Needed: the sliding seal between a damper's piston and its cylinder, 200,000 a year, for quad bikes.

- Cylinder: steel, 20.0 mm bore, as drawn.
- Piston: steel, 19.7 mm across, in one piece. Its groove is 3.15 mm wide with a 17.9 mm root, and the ring has to be fitted over the piston's edge.
- The ring also guides the piston, which must not touch the cylinder.
- Pressure: up to 85 bar across it, mostly from one side.
- Motion: 0.3 m/s in ordinary riding, faster over bumps, for a million strokes.
- Mineral oil, from 20 to 80 °C. The ring must not jam in the bore when hot.

Low friction on a drawn steel bore points to PTFE, in a carbon-filled grade for wear. The ring is turned and parted from tube at 20 mm outside, 18 mm inside and 3 mm wide, so it lies in the bore unstrained. In the groove it has 0.15 mm of side play, and oil can get behind it and press it on the cylinder.

A closed ring would have to stretch by 9 % to go over the 19.7 mm piston, so it is slit. The slit also takes up heat. Over 60 °C the ring's 63 mm circumference grows about 0.4 mm more than the steel bore's. The slit is 0.4 mm wide and slants at 45°, which makes it 0.57 mm along the circumference, so the ends don't meet.

A little oil always leaks through the slit. Wear over a million strokes is to be tested.

The model, in CadQuery:

```python
"""Piston ring."""

import cadquery as cq

BAND_D, BAND_BORE, BAND_W, BAND_GAP, BAND_SCARF = 20, 18, 3, 0.4, 45  # a slanting slit lets the ring open, and grow when hot

slit = (
    cq.Workplane("XY")
    .box(BAND_D / 2, BAND_GAP, 2 * BAND_W)
    .rotate((0, 0, 0), (1, 0, 0), -BAND_SCARF)
    .translate((BAND_D / 2, 0, BAND_W / 2))
)

band = (
    cq.Workplane("XY")
    .circle(BAND_D / 2)
    .circle(BAND_BORE / 2)
    .extrude(BAND_W)
    .cut(slit)
)

result = band
```
